- Clamps a carbon propeller on its motor.
- The hub is 24 mm across and 4 mm thick, with two 3.2 mm holes 12 mm apart.
- The motor's seat behind it has two M3 threads at the same spacing, 6 mm deep, and a 4 mm pilot that reaches 3 mm into the hub.
- Turns at about 8,300 rpm.
- Must carry 68 N of pull away from the motor, with 1.72 N m of torque at the hub.
- The propeller comes off for transport, so the screws are undone often.
- 320 a year are needed.

Screw heads working directly on carbon would crush it after a few removals. A metal disc spreads their load over the hub instead.

The pilot ends 1 mm below the hub's outer face, so the disc can be flat and needs no centre hole. At 22 mm across it covers most of the hub and leaves 2.25 mm outside a 5.5 mm screw head. It is 2 mm thick, so an M3 × 10 screw passes 2 mm of cap and 4 of hub and still has 4 mm of thread in the motor.

Being round, with two opposite 3.4 mm holes, it is balanced as made. It is turned from 7075-T6 bar, parted off and drilled.

The part in FreeCAD (millimetres):

```python
"""Propeller cap."""

import FreeCAD as App
import Part
from FreeCAD import Vector
from math import cos, radians, sin

CLEAR = {3: 3.4}
PROP_HOLES = 12
PROP_HUB_D = 22
PROP_CAP_T = 2


def polar(radius, angle):
    return radius * cos(radians(angle)), radius * sin(radians(angle))


def ring(diameter, count, start):
    return [polar(diameter / 2, start + 360 * k / count) for k in range(count)]


PROP_SCREWS = ring(PROP_HOLES, 2, 0)

cap = Part.makeCylinder(PROP_HUB_D / 2, PROP_CAP_T)
for x, y in PROP_SCREWS:
    cap = cap.cut(Part.makeCylinder(CLEAR[3] / 2, PROP_CAP_T, Vector(x, y, 0)))

result = cap
Part.show(result)
```
